Upright of a laboratory stand, on which a clamping block slides and swivels. Heights are from the bench.

- Foot: screws into an M10 thread that runs through a 14 mm aluminium plate lying on the bench. It must not touch the bench. The thread's mouth is 10 mm wide.
- The plate's underside is open, and the customer has only a 5 mm hex key.
- Block: 12.2 mm bore, 24 mm high with 0.5 mm lead-ins. Its middle must reach at least 300 mm.
- Standard clamps for 12 mm laboratory rod must fit anywhere along it.
- Bending at the foot: 3.8 N·m. The joint must not open.
- The block's M6 lock screw presses its bare tip on the surface with about 830 N, and slips round at 1.5 N·m.
- Top no higher than 400 mm.
- Wiped with water and 70% ethanol; 1,500 needed yearly.

Clamps for 12 mm rod fix the diameter, so I turn the post from ground 12 mm bar and leave the surface as bought. Stainless steel 304 bears the wiping and resists the screw tip better than aluminium would.

The post is 350 mm long, 13.5 mm of it foot. Its top stands at 350.5 mm, and the block's middle can reach 338 mm with its bore filled.

The foot ends 0.5 mm above the bench. A 7.7 mm neck lets the threading tool run out, so the shoulder seats squarely. At 6 N·m the thread pulls with 6/(0.2 × 0.010) = 3,000 N, which keeps the shoulder shut up to 7.6 N·m, twice the load. That torque is also four times what the block can pass on before it slips.

The key's socket is in the foot, reached from below, so the rod above stays plain. About 1.1 mm of steel remains between the socket's corners and the thread's root.

The model, in build123d:

```python
"""Post, standing upright; z = 0 is its shoulder, 14 mm above the bench."""

from build123d import *

rod_d, rod_chamfer = 12, 1
post_l = 350
post_end = dict(d=10, pitch=1.5, length=13.5, neck_d=7.7, neck_l=2.3, tip=1)
key_af, key_depth, key_pilot, key_drill, key_mouth = 5.1, 6, 5.2, 7.5, 6.2
UP = (Align.CENTER, Align.CENTER, Align.MIN)
DOWN = (Align.CENTER, Align.CENTER, Align.MAX)
total = post_l
end = post_end
keyed = -1

with BuildPart() as rod:
    Cylinder(rod_d / 2, total - end["length"], align=UP)
    Cylinder(end["neck_d"] / 2, end["neck_l"], align=DOWN)
    with Locations((0, 0, -end["neck_l"])):
        Cylinder(end["d"] / 2, end["length"] - end["neck_l"], align=DOWN)
    chamfer(rod.edges().sort_by(Axis.Z)[0], end["tip"])
    chamfer(rod.edges().sort_by(Axis.Z)[-1], rod_chamfer)
    mouth = Plane((0, 0, total * (keyed > 0) - end["length"]), (1, 0, 0), (0, 0, keyed))
    with Locations(mouth):
        CounterSinkHole(key_pilot / 2, key_mouth / 2, key_drill, 90)
    with BuildSketch(mouth):
        RegularPolygon(key_af / 2, 6, major_radius=False)
    extrude(amount=-key_depth, mode=Mode.SUBTRACT)

result = rod.part
```
